Needed: the piece that joins a NEMA 23 stepper motor to the end of a linear module, 120 a year.

All sizes are from the screw's axis.
- Module end: 44 mm wide, from 35 mm below the axis to 21 mm above. M3 threads, 7 mm deep, at ±9.5 mm across and ±11.5 mm up.
- Motor: flange 56.4 mm square, 5.1 mm holes on a 47.14 mm square, pilot 38.1 mm across and 1.6 mm high.
- The motor's face stands 8 mm off the module's end. It goes in with a 20 mm coupling already on its shaft.
- The module bolts down on its base, so nothing may reach below 35 mm.

Motors weigh up to 1.4 kg, hang or lie level, and give up to 1.9 N m. The bearings take the screw's thrust.

The motor's flange is wider than the module, so its screws cannot reach the module's end. An adapter plate solves that: one set of screws holds the plate, another holds the motor.

Both patterns must fit in 8 mm. The plate's own M3 screws lie 14.9 mm from the axis, inside the motor's pilot. They are countersunk into the floor of the pilot's recess, where the motor covers them. The recess is 38.2 mm across and 2 mm deep, so the 1.6 mm pilot does not bottom. A 21 mm hole lets the coupling through.

Four M5 threads run through the full 8 mm for the motor. At 1.9 N m each M3 screw sees 1.9 / (4 x 0.0149) = 32 N, which friction under the heads carries.

The outline is 57 mm wide and stops 0.5 mm short of the module's base. It is milled from 6061 plate, with pilot and holes in one set-up so that motor and screw line up.

That puts the lower edge 34.5 mm below the axis. An edge exactly on the 35 mm limit leaves nothing for tolerance: a plate that sits 0.1 mm low then stands proud of the base and keeps the module off its seat. With the 0.5 mm, the same plate still clears the base's level by 0.4 mm.

CAD program (CadQuery, mm):

```python
"""Motor plate. z = 0 lies on the body's end; y = 0 is the module's base."""

import cadquery as cq

SIDES = (-1, 1)
CLEARANCE = {3: 3.4, 4: 4.5, 5: 5.5, 6: 6.6}
LEAD_IN = 0.5  # chamfer at the mouth of a seat
AXIS_Z, END_PLATE_T, MOTOR_PLATE_W = 35, 8, 57
BASE_GAP = 0.5  # the lower edge ends so far short of the module's base, which must seat
END_PLATE_SCREWS = [(sy * 9.5, AXIS_Z + sz * 11.5) for sy in SIDES for sz in SIDES]
COUPLING_D = 20
STEPPER_P = 47.14  # pitch of the four screw holes
STEPPER_PILOT = 38.1  # centring boss's diameter
MOTOR_SCREWS = [(sx * STEPPER_P / 2, sy * STEPPER_P / 2) for sx in SIDES for sy in SIDES]

plate = (
    cq.Workplane("XY", origin=(0, BASE_GAP, 0))
    .box(MOTOR_PLATE_W, AXIS_Z + MOTOR_PLATE_W / 2 - BASE_GAP, END_PLATE_T, centered=(True, False, False))
    .edges("|Z")
    .fillet(2)
)

# NEMA 23 pilot
plate = (
    plate.faces(">Z")
    .workplane(origin=(0, AXIS_Z, END_PLATE_T))
    .hole(STEPPER_PILOT + 0.1, 2)
    .faces(">Z")
    .edges(cq.selectors.RadiusNthSelector(-1))
    .chamfer(LEAD_IN)
)

# the motor comes with its coupling on
plate = plate.faces(">Z").workplane(origin=(0, AXIS_Z, END_PLATE_T)).hole(COUPLING_D + 1)

# For ISO 10642.
plate = (
    plate.faces(">Z")
    .workplane(offset=-2, origin=(0, 0, END_PLATE_T))
    .pushPoints(END_PLATE_SCREWS)
    .cskHole(CLEARANCE[3], 2.24 * 3 + 0.1, 90)
)

plate = (
    plate.faces(">Z")
    .workplane(origin=(0, AXIS_Z, END_PLATE_T))
    .pushPoints(MOTOR_SCREWS)
    .hole(5)
)

result = plate
```
